On the body side of a robot's hand one bracket a year must carry a sideways-looking sensor board, support a shelf board, cover a motor and hold the wires; positions are forward of the wrist axis, height from the roll axis, then distance from the centre plane. The hand's flat side is at 13 mm, with 5 mm deep pilots for 2.2 mm screws at (49, 8) and (56.5, 8); fingers 26 mm wide swing ahead of it. The sensor board, 32 mm tall and 20 mm long, is centred at (49, −14) with its back at 20 mm and solder ends behind it, the 1.6 mm shelf board, glued to the bracket on the hand's other side, lies at height −32 from 92 mm forward, a 12 x 10 mm gear motor at (68, 0) stands out to 29 mm plus 3 mm terminals, and a 10 mm grommet, 6 mm long, sits at (39 to 45, 10, 29); loads are grams and children's knocks.

Four small neighbours at four different depths would need several sheet brackets. Printed in PA12 they hang on one piece with two screws.

A 2 mm foot lies on the hand's side. The parts that pass the fingers start at 14.2 mm from the centre plane, which leaves a 13 mm half-width finger 1.2 mm of room. The sensor board is glued to a frame whose 2.5 mm deep pocket clears the solder ends.

A 2.5 mm thick arm runs forward past the finger to the shelf, stiffened by a triangular web. It ends in a fork with a 1.8 mm slot, so the 1.6 mm board slides in and is supported without being clamped.

The motor's cup fits its flattened can with 0.1 mm of room, closes behind it to keep it from backing out, and leaves a window for the terminals. The wires' eye is a ring with 1.6 mm walls on a short stalk.

The part in FreeCAD (millimetres):

```python
"""Inner hand bracket: x runs forward from the wrist axis, y up from the roll axis.

It is drawn at positive z and mirrored at the end, so distances from the centre plane lie along -z.
"""

import FreeCAD as App
import Part
from FreeCAD import Vector

THIN = 2
PCB = 1.6
SMALL_CLEAR = 2.5
N20_W = 12
N20_H = 10
N20_GEARS = 9
N20_CAN = 15
N20_TABS = 3
HAND_HALF = 13
SIDE_SCREWS = [(49, 8), (56.5, 8)]
PIVOT = (68, 17)
PINCER_Z = -5
FINGER_W = 26
SHORT_LENGTH = 32
SHORT_WIDTH = 20
SHELF_Y = -32
SHELF_X = (92, 118)
SIDE_BOARD = (49, -14, 20)
CLIP_W = 6
EYE_AT = (39, 10, -29)
EYE_BORE = 10


def block(xs, ys, zs, r=0):
    """A pad or pocket between these limits; r rounds its edges along z."""
    box = Part.makeBox(xs[1] - xs[0], ys[1] - ys[0], zs[1] - zs[0], Vector(xs[0], ys[0], zs[0]))
    if r:
        upright = [e for e in box.Edges if abs(e.tangentAt(e.FirstParameter).z) > 0.9]
        box = box.makeFillet(r, upright)
    return box


def span(half):
    return -half, half


x, y, face = SIDE_BOARD
clear, back, front = FINGER_W / 2 + 1.2, x - SHORT_WIDTH / 2, x + SHORT_WIDTH / 2

bracket = block((back, front), (SHELF_Y - 2.5, y + SHORT_LENGTH / 2), (clear, face), r=1)
bracket = bracket.fuse(block((back, front + 0.8), (-8, SIDE_SCREWS[0][1] + 3), (HAND_HALF, HAND_HALF + THIN), r=1))
for sx, sy in SIDE_SCREWS:
    bracket = bracket.cut(Part.makeCylinder(SMALL_CLEAR / 2, THIN, Vector(sx, sy, HAND_HALF)))
bracket = bracket.fuse(block((x, SHELF_X[0] + 9), (SHELF_Y - 2.5, SHELF_Y), (clear, face)))
corners = [(x, SHELF_Y), (SHELF_X[0] - 1, SHELF_Y), (x, SHELF_Y + 14), (x, SHELF_Y)]
web = Part.Face(Part.makePolygon([Vector(cx, cy, clear) for cx, cy in corners]))
bracket = bracket.fuse(web.extrude(Vector(0, 0, THIN)))
bracket = bracket.fuse(block((SHELF_X[0] - 3, SHELF_X[0] + 1.5), (SHELF_Y, SHELF_Y + PCB + THIN), (clear, face)))  # a fork for the shelf, which is glued only to the bracket on the hand's other side
bracket = bracket.cut(block((SHELF_X[0] - 0.1, SHELF_X[1]), (SHELF_Y, SHELF_Y + PCB + 0.2), (clear, face)))
bracket = bracket.cut(block((back + 1.5, front - 1.5), (y - SHORT_LENGTH / 2 + 1.5, y + SHORT_LENGTH / 2 - 1.5), (face - 2.5, face)))

cup, can, eye = Vector(PIVOT[0], 0, 0), N20_GEARS - PINCER_Z, (EYE_AT[0], EYE_AT[0] + CLIP_W)
bracket = bracket.fuse(block(span(N20_W / 2 + 1.7), span(N20_H / 2 + 1.7), (HAND_HALF, can + N20_CAN + 1.8), r=2).translated(cup))
bracket = bracket.fuse(block((front - 1, PIVOT[0]), (-N20_H / 2 - 1.7, y + SHORT_LENGTH / 2), (HAND_HALF, face - 0.5)))
bracket = bracket.cut(block(span(N20_W / 2 + 0.1), span(N20_H / 2 + 0.1), (HAND_HALF, can + 0.1)).translated(cup))
bracket = bracket.cut(block(span(N20_W / 2 + 0.1), span(N20_H / 2 + 0.1), (can, can + N20_CAN + 0.1), r=2.5).translated(cup))
bracket = bracket.cut(block(span(4.8), span(2), (can, can + N20_CAN + N20_TABS)).translated(cup))

bracket = bracket.fuse(block(eye, (EYE_AT[1] - 6, EYE_AT[1] + 1), (HAND_HALF + 1, -EYE_AT[2])))
eye_base = Vector(EYE_AT[0], EYE_AT[1], -EYE_AT[2])
bracket = bracket.fuse(Part.makeCylinder((EYE_BORE + 3.2) / 2, CLIP_W, eye_base, Vector(1, 0, 0)))
bracket = bracket.cut(Part.makeCylinder(EYE_BORE / 2, CLIP_W, eye_base, Vector(1, 0, 0)))

result = bracket.removeSplitter().mirror(Vector(0, 0, 0), Vector(0, 0, 1))
Part.show(result)
```
